In the gearbox of an unmanned helicopter, this shaft takes 16 N m at 7,200 rpm from a clutch bell and drives a wheel with 55 teeth of module 2 (20 degree pressure angle, 10 mm wide) at a centre distance of 75 mm. Measured up from the outer face of the lower bearing, two 15 x 32 x 9 ball bearings sit at 0 to 9 and 48 to 57 mm, the wheel's teeth at 33 to 43, a 15 mm lip seal at 59 to 66, and the bell's 15 mm bore at 67 to 81, crossed at 73 by a 4.1 mm hole for a coiled pin. Everything below the seal runs in oil, and 30 shafts are needed a year.

The centre distance leaves 2 × 75 / 2 − 55 = 20 teeth for the pinion. Its root is 35 mm across, so it is cut in one piece with the shaft and needs no key. The teeth carry 16 / 0.02 = 800 N, or 800 / (10 × 2 × 0.32) = 125 MPa at the root. Together with the speed this calls for 16MnCr5: turned, hobbed, case-hardened, then ground on the journals in one holding.

The teeth are 12 mm long, 1 mm past the wheel at each end, so small errors in height don't narrow the contact. Shoulders of 20 mm locate both bearings. The journals are 15.01 mm for a press fit in the inner rings, and the upper one runs on through the seal into the bell. It ends at 79 mm, within the bell's bore. The 4.1 mm cross hole at 73 mm takes the torque, at 16 / 0.015 = 1.07 kN on each side of the pin.

The part in FreeCAD (millimetres):

```python
"""Input shaft."""

import FreeCAD as App
import Part
from FreeCAD import Vector
from math import acos, cos, pi, radians, sin, tan

X, Z = Vector(1, 0, 0), Vector(0, 0, 1)
SPRING_PIN = {4: 4.1, 6: 6.1}  # drilled for ISO 8748 coiled pins, which draw the holes into line
MODULE = 2
BACKLASH = 0.1
INPUT_TEETH = 20
SHAFT_Z = 502
BELL_PIN_Z = 575


def half_section(points):
    """The face to revolve about Z, from (radius, height) points."""
    corners = [Vector(r, 0, z) for r, z in points]
    return Part.Face(Part.makePolygon(corners + corners[:1]))


def stepped(outside, edge=0.4):
    """(radius, height) points of a turned piece from (diameter, from, to) steps, with its outer edges chamfered."""
    start, end = outside[0][1], outside[-1][2]
    points = [p for d, a, b in outside for p in ((d / 2, a), (d / 2, b))] + [(0, end), (0, start)]
    out = []
    for a, p, b in zip(points[-1:] + points, points, points[1:] + points[:1]):
        corner = Vector(p[0], p[1], 0)
        u, v = Vector(a[0], a[1], 0) - corner, Vector(b[0], b[1], 0) - corner
        if p[0] > 0 and v.cross(u).z > 0 and min(u.Length, v.Length) > 2.2 * edge:
            for way in (u, v):
                q = corner + way * (edge / way.Length)
                out.append((round(q.x, 3), round(q.y, 3)))
        else:
            out.append(p)
    return out


def drill(shape, point, way, d, depth):
    return shape.cut(Part.makeCylinder(d / 2, depth, point, way))


def gear_outline(module, teeth, backlash):
    """Involute teeth of 20 degrees, the first on +X."""
    pitch_r = module * teeth / 2
    base, tip, root = pitch_r * cos(radians(20)), pitch_r + module, pitch_r - 1.25 * module

    def involute(r):
        t = acos(min(base / r, 1))
        return tan(t) - t

    def half(r):
        return (pi * module / 2 - backlash) / (2 * pitch_r) + involute(pitch_r) - involute(r)

    low = max(base, root + 0.35 * module)
    foot = pi / teeth - 0.1 * module / root
    middle = (low + tip) / 2
    bend_r, bend = 0.7 * root + 0.3 * low, 0.72 * half(low) + 0.28 * foot
    edges = []
    for k in range(teeth):
        def p(r, a):
            turn = a + 2 * pi * k / teeth
            return Vector(r * cos(turn), r * sin(turn), 0)

        edges += [
            Part.Arc(p(root, -foot), p(bend_r, -bend), p(low, -half(low))).toShape(),
            Part.Arc(p(low, -half(low)), p(middle, -half(middle)), p(tip, -half(tip))).toShape(),
            Part.Arc(p(tip, -half(tip)), p(tip, 0), p(tip, half(tip))).toShape(),
            Part.Arc(p(tip, half(tip)), p(middle, half(middle)), p(low, half(low))).toShape(),
            Part.Arc(p(low, half(low)), p(bend_r, bend), p(root, foot)).toShape(),
            Part.LineSegment(p(root, foot), p(root, 2 * pi / teeth - foot)).toShape(),
        ]
    return Part.Face(Part.Wire(edges))


def hobbed(blank, module, teeth, backlash, start, end):
    """Cuts the gaps between the teeth from a turned blank."""
    gear = gear_outline(module, teeth, backlash).extrude(Z * (end - start))
    gear.translate(Z * start)
    rim = Part.makeCylinder(module * (teeth / 2 + 3), end - start, Z * start).cut(gear)
    return blank.cut(rim)


def tip_d(teeth, module=MODULE):
    return module * (teeth + 2)


INPUT_FACE = (32, 44)
JOURNAL = 15.01
INPUT_SHAFT = stepped([(JOURNAL, 0, 9), (20, 9, 32), (tip_d(INPUT_TEETH), *INPUT_FACE), (20, 44, 48), (JOURNAL, 48, 79)])

shaft = half_section(INPUT_SHAFT).revolve(Vector(0, 0, 0), Z, 360)
# the seam of the turned faces lies in a gap between teeth, clear of the pin hole
shaft.rotate(Vector(0, 0, 0), Z, 5.5 * 360 / INPUT_TEETH)
shaft = hobbed(shaft, MODULE, INPUT_TEETH, BACKLASH, *INPUT_FACE)
shaft = drill(shaft, Vector(-10, 0, BELL_PIN_Z - SHAFT_Z), X, SPRING_PIN[4], 20)

result = shaft
Part.show(result)
```
